A sheet-metal fan wheel, 1 mm thick and 105 mm across, needs this part on its front face to run true on its motor shaft. From the wheel's rear face, which seats on a shoulder, the shaft is 5.98 mm in diameter up to 9 mm and then M4 up to 20 mm; a thumb nut with an 8 mm foot and 9.2 mm height clamps the wheel through this part, and a duct wall stands at 25 mm. The wheel's own D-shaped hole takes the drive, and its blades begin 26 mm from the axis. Users slide the assembly off for cleaning with ethanol; it works in damp air, is baked at 180 °C, and 2,000 a year are wanted.

A 1 mm sheet with a loose hole cannot hold itself square to a shaft. This hub adds a reamed 6 mm bore that bears on 8 mm of the shaft. With 0.02 mm of play, the tilt at the blade tips is about 0.02 / 8 x 52 = 0.13 mm, and the hub still slides off by hand.

It is 10 mm long, so its front end lies 11 mm from the wheel's rear face, 2 mm beyond the end of the shaft's thick part. The nut therefore presses on the hub and cannot bottom on the shaft's step first. The nut ends at about 20 mm, leaving nearly 5 mm to the duct.

The outside is 16 mm, which gives a 5 mm wall for the weld to the wheel. The hub is turned and reamed from stainless 304 bar, the same steel as the wheel, so the two weld readily and stand the damp together.

The part in FreeCAD (millimetres):

```python
"""Fan hub."""

import FreeCAD as App
import Part
from FreeCAD import Vector

T = 1
HUB_D = 16
HUB_L = 11
SHAFT_D = 6


def rod(d, z0, z1):
    return Part.makeCylinder(d / 2, z1 - z0, Vector(0, 0, z0))


result = rod(HUB_D, T, HUB_L).cut(rod(SHAFT_D, T, HUB_L))
Part.show(result)
```
